Output spindle of a delta robot's wrist; the gripper bolts to it. Heights run upward from the tool face.
- Tool side: ISO 9409-1-40-4-M6 (pilot 50 h8, recess 25 H7, four M6 on 40, pin 6 at radius 20)
- Fixed housing begins at 12
- Lip seals: for a 28 shaft from 12.5 to 19.5, for a 24 shaft from 55.5 to 62.5
- Bearings 25 × 37 × 7 from 21 to 28 and 44 to 51, held by a 25 × 1.2 circlip above
- Gear between them, bore 24.98, key 3 × 3 × 10 at 36
- Clear passage of 18 along the axis
- 180 N down, or 150 N sideways 150 below the face; 16 N m
- Washed daily; 300 a year

Seal lips and wash water both work on this piece, so it is turned from 420 bar. Seats and seal tracks are induction-hardened and ground, together with the two tool pilots.

The diameters fall from the tool upward: 50, 28, 25.01, 24. Gear and bearings thus go on from the top, and pass over the upper seal track without scratching it. The end of the 28 diameter locates the lower bearing, and a groove of 23.9 takes the circlip.

The flange is 9 thick, which leaves 3 to the housing and gives M6 a full thread. The side load bends the spindle most at the lower bearing: 150 N × 174.5 mm = 26 N m, or 23 MPa in the 25 by 18 tube. A pocket 1.8 deep holds the key.

The part in CadQuery (millimetres):

```python
"""Tool flange. z runs upward, and the tool face lies at z = -93: a height above that face is z + 93."""

import cadquery as cq


def journal(bearing):
    return bearing[0] + 0.01  # k5


B6805 = (25, 37, 7)
SEAL_24 = (24, 40, 7)
SEAL_28 = (28, 40, 7)
KEY_3 = (3, 3, 10, 1.8)
LOWER_BEARING_Z = -72
WRIST_KEY_Z = -57
# ISO 9409-1-40-4-M6 with 50 h8 and 25 H7
FLANGE_Z, FLANGE_D, FLANGE_T, FLANGE_CIRCLE, FLANGE_RECESS, WRIST_BORE = -93, 50, 9, 40, (25, 6), 18
SCREW_D = PIN_D = 6
EDGE = 0.4  # lead-in chamfer on each edge that stands out

# (diameter, z)
OUTSIDE = [
    (FLANGE_D - 2 * EDGE, FLANGE_Z),
    (FLANGE_D, FLANGE_Z + EDGE),
    (FLANGE_D, FLANGE_Z + FLANGE_T - EDGE),
    (FLANGE_D - 2 * EDGE, FLANGE_Z + FLANGE_T),
    (SEAL_28[0], FLANGE_Z + FLANGE_T),
    (SEAL_28[0], LOWER_BEARING_Z - EDGE),
    (SEAL_28[0] - 2 * EDGE, LOWER_BEARING_Z),
    (journal(B6805), LOWER_BEARING_Z),
    (journal(B6805), -42), (23.9, -42), (23.9, -40.7), (journal(B6805), -40.7),  # groove for DIN 471 25 x 1.2
    (journal(B6805), -38.5),
    (SEAL_24[0], -38), (SEAL_24[0], -29), (SEAL_24[0] - 1, -28),  # the bearings pass clear over this seal track
]
INSIDE = [
    (FLANGE_RECESS[0] + 1, FLANGE_Z),
    (FLANGE_RECESS[0], FLANGE_Z + 0.5),
    (FLANGE_RECESS[0], FLANGE_Z + FLANGE_RECESS[1]),
    (WRIST_BORE, FLANGE_Z + FLANGE_RECESS[1]),
    (WRIST_BORE, -28),
]

spindle = (
    cq.Workplane("XZ")
    .polyline([(d / 2, z) for d, z in OUTSIDE + INSIDE[::-1]])
    .close()
    .revolve(360, (0, 0), (0, 1))
)

# round-ended key seat on the +x side
key_seat = (
    cq.Workplane("YZ", origin=(B6805[0] / 2 - KEY_3[3], 0, WRIST_KEY_Z))
    .slot2D(KEY_3[2], KEY_3[0], 90)
    .extrude(KEY_3[1])
)

tool_threads = (
    cq.Workplane("XY", origin=(0, 0, FLANGE_Z))
    .polarArray(FLANGE_CIRCLE / 2, 45, 360, 4)
    .circle(SCREW_D / 2)
    .extrude(FLANGE_T)
)

tool_pin_hole = (
    cq.Workplane("XY", origin=(0, 0, FLANGE_Z))
    .center(FLANGE_CIRCLE / 2, 0)
    .circle(PIN_D / 2)
    .extrude(FLANGE_T)
)

result = spindle.cut(key_seat).cut(tool_threads).cut(tool_pin_hole)
```
